- Covers the top of a pool cleaner behind the lid, flush with the shell, and carries the power key. It must come off without tools once the lid is open.
- Datum: the key's axis, and the tops of two rest posts 8 mm behind it, at ±58 mm.
- Opening: 152 mm long from 67 mm ahead, about 220 mm wide in front and 170 mm behind. A fixed spoiler overhangs it from 80 mm behind the axis.
- Two posts at ±76 mm have caps 2.5 mm thick, undersides at −3.5 mm, rear edges 62.4 mm ahead.
- 4 mm hinge pins lie in open cradles 34 mm ahead, at ±62 mm, axes at +10 mm; they must not rise.
- Key: 40.4 mm across, its flange seats at +9 mm. Its pod takes four 2.9 mm screws on a 32 mm radius, faces at +2.5 mm.
- The opened lid may push the front edge up with 20 N.
- 30,000 a year.

Removal without tools suggests hooks at the front and a tucked-in tail. The rear 4.5 mm slide under the spoiler, and two hooks, each 11 mm wide, snap 0.8 mm under the caps of the front posts. A finger reaches them through the open lid. They hang about 21 mm from the skin, so snapping strains them by only some 0.6 %. They also hold the front edge down when the lid pushes it up.

The panel is a 3 mm PC-ABS moulding with a seam of about 0.5 mm to the shell. Ribs underneath stand on the rest posts and the hook posts. Four more end 0.1 mm above the hinge pins and close their cradles, which saves separate caps.

A ring under the skin forms the key's hole and presses on its flange; four bosses take the pod. A shallow dish lies round the key.

A slide forms the barbs of the hooks; all else draws straight.

The model, in build123d:

```python
"""Rear panel, drawn where it stands in the robot: -x points ahead and z up.
The key's axis is at x = 122, y = 0; the tops of the rest posts are at z = 263."""

import math
from functools import cache
from build123d import *

DRAFT = 1  # degrees, on all moulded walls
FINE_DRAFT = 0.6  # on ribs, hooks and screw bosses
WALL = 2.5
SIDES = (-1, 1)  # left, right
FLANK_LEVELS = (116, 160, 168, 176, 225)
SKIN_ROWS = [
    (-272, (177, 175, 174, 172, 169), (166, 246), (160, 256), (134, 259), (100, 262), (56, 264), 265),
    (-244, (180, 178, 177, 175, 172), (169, 256), (163, 272), (137, 277), (102, 281), (57, 283), 284),
    (-214, (182, 180, 179, 176, 173), (171, 262), (166, 282), (139, 288), (104, 291), (58, 293), 293),
    (-170, (183, 181, 180, 176, 173), (171, 264), (167, 286), (140, 292), (104, 295), (58, 297), 297),
    (-110, (184, 182, 181, 176, 173), (171, 265), (167, 288), (140, 295), (104, 297), (58, 298), 298),
    (-55, (185, 183, 182, 175, 172), (170, 265), (166, 288), (140, 294), (104, 296), (58, 296), 297),
    (-18, (186, 184, 183, 175, 171), (168, 264), (163, 286), (138, 291), (104, 292), (58, 293), 294),
    (10, (191, 189, 188, 183, 178), (174, 260), (163, 281), (138, 288), (104, 288), (58, 289), 290),
    (40, (199, 197, 196, 195, 192), (185, 253), (168, 277), (136, 289), (104, 285), (58, 285), 286),
    (95, (199, 197, 196, 195, 193), (189, 252), (170, 277), (132, 295), (98, 281), (58, 280), 281),
    (155, (199, 197, 196, 195, 193), (189, 249), (169, 273), (130, 290), (96, 276), (56, 275), 276),
    (196, (197, 195, 194, 193, 191), (186, 246), (165, 266), (128, 275), (94, 271), (55, 270), 271),
    (222, (190, 188, 187, 186, 184), (179, 245), (158, 261), (123, 268), (90, 268), (53, 268), 269),
    (239, (174, 172, 171, 170, 168), (164, 244), (146, 258), (114, 265), (84, 266), (49, 266), 267),
    (249, (146, 144, 143, 142, 140), (137, 243), (124, 255), (99, 262), (73, 263), (43, 263), 264),
    (252, (117, 116, 115, 114, 113), (111, 241), (102, 251), (82, 256), (60, 257), (36, 257), 257),
    (252.5, (101, 100, 99, 98, 97), (95, 238), (89, 246), (72, 250), (53, 251), (31, 251), 251),
]
TAIL_LEAN, TAIL_FROM, TAIL_TO = 1.5, 155, 222  # the tail leans forward by so many degrees; the lean fades in between these x
SKIN_WALL = 3


def polar(r, degrees):
    return r * math.cos(math.radians(degrees)), r * math.sin(math.radians(degrees))


def slope(degrees):
    return math.tan(math.radians(degrees))


def both_sides(half):
    """A closed outline (x, y, corner radius) from the corners of its half at +y."""
    return [*half, *[(x, -y, r) for x, y, r in reversed(half) if y]]


def oblong(x0, x1, y0, y1, r=0):
    return [(x0, y0, r), (x1, y0, r), (x1, y1, r), (x0, y1, r)]


def figure(corners, grow=0.0):
    """The face inside corners (x, y, radius), grown outward all round."""
    points = [Vector(x, y) for x, y, _ in corners]
    hand = math.copysign(1, sum(a.cross(b).Z for a, b in zip(points, points[1:] + points[:1])))
    ends = []
    for k, (point, (_, _, r)) in enumerate(zip(points, corners)):
        come, go = (point - points[k - 1]).normalized(), (points[(k + 1) % len(points)] - point).normalized()
        turn = math.atan2(come.cross(go).Z, come.dot(go))
        outward = Vector(come.Y + go.Y, -come.X - go.X).normalized() * hand
        point = point + outward * (grow / math.cos(turn / 2))
        r = max(r + grow * hand * math.copysign(1, turn), 0.3) if r else 0
        reach = r * abs(math.tan(turn / 2))
        ends.append((point - come * reach, point + (go - come).normalized() * (r / math.cos(turn / 2) - r), point + go * reach, r, go))
    edges = []
    for (a, middle, b, r, go), following in zip(ends, ends[1:] + ends[:1]):
        assert (following[0] - b).dot(go) > 0, f"two corner radii run into each other at {b}"
        edges += [*([Edge.make_three_point_arc(a, middle, b)] if r else []), Edge.make_line(b, following[0])]
    face = Face(Wire(edges))
    return face if face.normal_at().Z > 0 else -face


def prism(corners, start, end, draft=DRAFT, grow=0.0, on=Plane.XY):
    """An outline drawn at the level start and extruded to end. It narrows on the way; a negative draft widens it."""
    if not draft:
        return Solid.extrude(on.offset(start) * figure(corners, grow), on.z_dir * (end - start))
    less = abs(end - start) * slope(draft)
    return Solid.make_loft([(on.offset(z) * figure(corners, g)).outer_wire() for z, g in ((start, grow), (end, grow - less))], ruled=True)


def peg(x, y, d, start, end, draft=DRAFT, on=Plane.XY):
    """A round boss, or the core pin of a hole: d at the level start, narrowing toward end."""
    base = Plane(on.from_local_coords((x, y, start)), on.x_dir, on.z_dir * math.copysign(1, end - start))
    length = abs(end - start)
    return Solid.make_cone(d / 2, d / 2 - length * slope(draft), length, base) if draft else Solid.make_cylinder(d / 2, length, base)


def refined(row):
    """One step of cubic B-spline subdivision; both ends stay."""
    finer = [row[0]]
    for before, here, after in zip(row, row[1:], row[2:]):
        finer += [(before + here) / 2, (before + here * 6 + after) / 8]
    return [*finer, (row[-2] + row[-1]) / 2, row[-1]]


@cache
def skin(depth=0.0):
    """The solid body under the outer skin, or under a surface that lies so deep inside it."""
    net = []
    for x, widths, *rails, crown in SKIN_ROWS:
        lean = slope(TAIL_LEAN) * min(max((x - TAIL_FROM) / (TAIL_TO - TAIL_FROM), 0), 1)
        half = [*zip(widths, FLANK_LEVELS), *rails]
        net.append(refined([Vector(x - lean * (z - FLANK_LEVELS[0]), y, z) for y, z in [*half, (0, crown), *[(-y, z) for y, z in reversed(half)]]]))
    net = list(zip(*[refined(rail) for rail in zip(*net)]))
    count, tail = len(net[0]), Vector(1, 0, slope(TAIL_LEAN)).normalized()
    sections = []
    for i, row in enumerate(net):
        poles = []
        for k, point in enumerate(row):
            along = (net[min(i + 1, len(net) - 1)][k] - net[max(i - 1, 0)][k]).normalized()
            round_it = (row[min(k + 1, count - 1)] - point).normalized() if k == 0 else (point - row[k - 1]).normalized()
            if 0 < k < count - 1:
                round_it += (row[k + 1] - point).normalized()
            out = tail if i == len(net) - 1 else round_it.cross(along).normalized()
            poles.append(point - (Vector(0, out.Y, out.Z) if i == 0 else out) * depth)
        arch = Edge.make_bspline(poles, [0] * 3 + list(range(count - 2)) + [count - 3] * 3, 3)
        sections.append(Wire([arch, Edge.make_line(poles[-1], poles[0])]))
    return Solid.make_loft(sections)


def screw_boss(x, y, start, end, screw, on=Plane.XY):
    """A boss for a thread-forming screw, from its root at start to its free end."""
    return peg(x, y, 2 * screw + 0.4 + 2 * abs(end - start) * slope(FINE_DRAFT), start, end, FINE_DRAFT, on)


def pilot(x, y, mouth, floor, screw, on=Plane.XY):
    """The cored hole that a thread-forming screw cuts its thread in."""
    return peg(x, y, round(0.82 * screw, 1), mouth, floor, FINE_DRAFT, on)


def mirrored(points):
    """Each point (x, y) on the left and on the right."""
    return [(x, side * y) for x, y in points for side in SIDES]


SMALL = 2.9
LEFT = Plane.XZ
SEAM = 0.5
TOP_FRONT_X, TOP_HALF, TOP_REAR_X = -239, 158, 207
TOP = both_sides([(TOP_FRONT_X, 0, 1100), (-222, TOP_HALF, 30), (-6, TOP_HALF, 90), (58, 104, 130), (135, 87, 150), (TOP_REAR_X, 85, 2)])
TOP_HIGH = 305
LID_SEAM_X = 55
SMALL_DEPTH = 8.5
LOUVRE_FACE = 1
HINGE_X = 88
HINGE_Y = 62
HINGE_Z = 273
HINGE_PIN = 4
HINGE_FORK = 4
PANEL_REST, PANEL_REST_Z = (130, 58), 263
HOOK_X, HOOK_Y, HOOK_Z, HOOK_W, HOOK_BARB = 59.7, 76, 259.4, 11, 0.8  # the rear panel snaps under two posts; its tail lies under the spoiler
KEY_X, KEY_D, KEY_DISH_D, KEY_SEAT_Z, POD_EAR_Z, POD_SCREW_R = 122, 40, 56, 272, 265.5, 32
POD_SCREWS = [(KEY_X + polar(POD_SCREW_R, a)[0], polar(POD_SCREW_R, a)[1]) for a in (45, 135, 225, 315)]
WELL_Z = 250


def rear_panel_plan():
    return prism(TOP, TOP_HIGH, WELL_Z, 0, grow=-SEAM) & prism(oblong(LID_SEAM_X + SEAM, 300, -200, 200), 240, TOP_HIGH, 0)


def panel_hook(y):
    """It catches under the cap of its post; a finger frees it through the open lid."""
    x, z, tip = HOOK_X, HOOK_Z, HOOK_X - 0.1 - HOOK_BARB
    profile = [(x, TOP_HIGH, 0), (x + 2.6, TOP_HIGH, 0), (x + 2.1, z - 5, 0), (x + 0.8, z - 5, 0), (tip, z - 0.6, 0), (tip + 0.01, z, 0), (x, z, 0)]
    return prism(profile, -y - HOOK_W, -y + HOOK_W, 0, on=LEFT) & prism(oblong(x - 5, x + 8, y - HOOK_W / 2, y + HOOK_W / 2), z - 6, TOP_HIGH, -FINE_DRAFT)


rests = [*[prism(oblong(x - 5, x + 5, y - 1.2, y + 1.2), TOP_HIGH - 15, PANEL_REST_Z, FINE_DRAFT) for x, y in mirrored([PANEL_REST])],
         *[prism(oblong(HOOK_X - 3.4, HOOK_X + 9, y - 1.1, y + 1.1), TOP_HIGH - 15, HOOK_Z + WALL + 0.1, FINE_DRAFT) for _, y in mirrored([(0, HOOK_Y - 8)])]]
with BuildPart() as panel:
    add(rear_panel_plan())
    add(skin(), mode=Mode.INTERSECT)
    add(peg(KEY_X, 0, KEY_DISH_D, KEY_SEAT_Z, TOP_HIGH, -20) - skin(LOUVRE_FACE), mode=Mode.SUBTRACT)
    keepers = [prism(oblong(HINGE_X - 4, HINGE_X + 8, y - 1.1, y + 1.1), TOP_HIGH - 15, HINGE_Z + HINGE_PIN / 2 + 0.1, FINE_DRAFT)
               for _, y in mirrored([(0, HINGE_Y - HINGE_FORK), (0, HINGE_Y + HINGE_FORK)])]  # close the hinge pins' cradles
    add(skin(SKIN_WALL).cut(*rests, *keepers, *map(panel_hook, (-HOOK_Y, HOOK_Y)), peg(KEY_X, 0, KEY_D + 6.4, TOP_HIGH, KEY_SEAT_Z),
                            *[screw_boss(x, y, TOP_HIGH, POD_EAR_Z, SMALL) for x, y in POD_SCREWS]), mode=Mode.SUBTRACT)
    add([peg(KEY_X, 0, KEY_D + 1.6, TOP_HIGH, KEY_SEAT_Z - 1), *[pilot(x, y, POD_EAR_Z, POD_EAR_Z + SMALL_DEPTH, SMALL) for x, y in POD_SCREWS]], mode=Mode.SUBTRACT)

result = panel.part
```
